A front wheel, 152 mm across, stands beside the leg of an 8 mm aluminium chassis plate. Its axle bolt screws into that leg. This part supports the bolt's outer end.

Datum: wheel axis; heights up, distances outward from the plate's face.
- Axle: M8 bolt in a sleeve that fills 46 mm from the plate to this part.
- M6 threads in the plate, 110 and 132 mm above the axis.
- Wheel: 38 mm wide, centred at 23 mm.
- A fender's inner face lies 59 mm out; bolt heads must clear it.
- 480 N sideways at the floor, 76 mm below the axis, shared with the plate. The clamped axle carries most of the weight into the plate.
- Kicks, road salt and stones. 120 a year.

The part has to step over the wheel, so it is a strip with two bends: a foot on the plate, a shelf above the tread, and a leg down to the axle. The shelf's underside is 84 mm above the axis, 8 mm clear of the wheel.

Leg and plate bend together under the sideways push, and share it by stiffness. Steel of 4 mm beside aluminium of 8 takes 193 × 4³ against 69 × 8³, about a quarter: 125 N. Just under the lower screw's head, 181 mm above the floor, a strip 42 mm wide then sees 125 × 181 / 112 = 202 MPa, only just below the 205 of 304. Its share of the weight comes on top, so this push is to be tested. Stainless also needs no coating that stones could chip.

Outside, the leg lies at 50 mm, which leaves 9 mm to the fender for the bolt head. Its lower end is rounded with 18 mm, 17 mm below the axis, so that it does not catch. Holes are 6.6 and 9 mm.

The part in FreeCAD (millimetres):

```python
"""Omni bracket. Drawn upright for the right side: y = 0 is the plate's face and outward is -Y; z counts from the floor, so the wheel axis lies at x = 0, z = 76."""

import FreeCAD as App
import Part
from FreeCAD import Vector

OMNI = (518, 76)
CLEAR = {3: 3.4, 4: 4.5, 5: 5.5, 6: 6.6, 8: 9}
OMNI_ROOM = 46
BRACKET_W, BRACKET_T, BRACKET_TOP, BRACKET_END, BRACKET_SCREWS = 42, 4, 164, 59, (186, 208)


def rounded(shape, radius, centres):
    """The shape with a fillet on the edges whose midpoints are given."""
    edges = [e for e in shape.Edges if any(e.CenterOfMass.distanceToPoint(c) < 1e-3 for c in centres)]
    return shape.makeFillet(radius, edges)


def folded(points, thickness, bends, start, end):
    """A sheet with its section (y, z) drawn from x = start to end, bent at an inside radius of one thickness."""
    corners = [Vector(start, y, z) for y, z in points]
    sheet = Part.Face(Part.makePolygon(corners + corners[:1])).extrude(Vector(end - start, 0, 0))
    middle = (start + end) / 2
    for inside, outside in bends:
        sheet = rounded(sheet, thickness, [Vector(middle, *inside)])
        sheet = rounded(sheet, 2 * thickness, [Vector(middle, *outside)])
    return sheet


def hole(diameter, z):
    return Part.makeCylinder(diameter / 2, 70, Vector(0, 5, z), Vector(0, -1, 0))


top, half = BRACKET_SCREWS[1] + 12, BRACKET_W / 2
shelf, outer = BRACKET_TOP - BRACKET_T, -OMNI_ROOM - BRACKET_T

section = [
    (-OMNI_ROOM, BRACKET_END),
    (-OMNI_ROOM, shelf),
    (0, shelf),
    (0, top),
    (-BRACKET_T, top),
    (-BRACKET_T, BRACKET_TOP),
    (outer, BRACKET_TOP),
    (outer, BRACKET_END),
]
bends = [
    ((-OMNI_ROOM, shelf), (outer, BRACKET_TOP)),
    ((-BRACKET_T, BRACKET_TOP), (0, shelf)),
]
bracket = folded(section, BRACKET_T, bends, -half, half)

# heights count outward, along -Y
front = Part.makeBox(BRACKET_W, 61, top - BRACKET_END, Vector(-half, -60, BRACKET_END))
front = rounded(front, 18, [Vector(x, -29.5, BRACKET_END) for x in (-half, half)])
front = rounded(front, 5, [Vector(x, -29.5, top) for x in (-half, half)])
bracket = bracket.common(front)

holes = [hole(CLEAR[6], z) for z in BRACKET_SCREWS] + [hole(CLEAR[8], OMNI[1])]
bracket = bracket.cut(holes).removeSplitter()

result = bracket
Part.show(result)
```
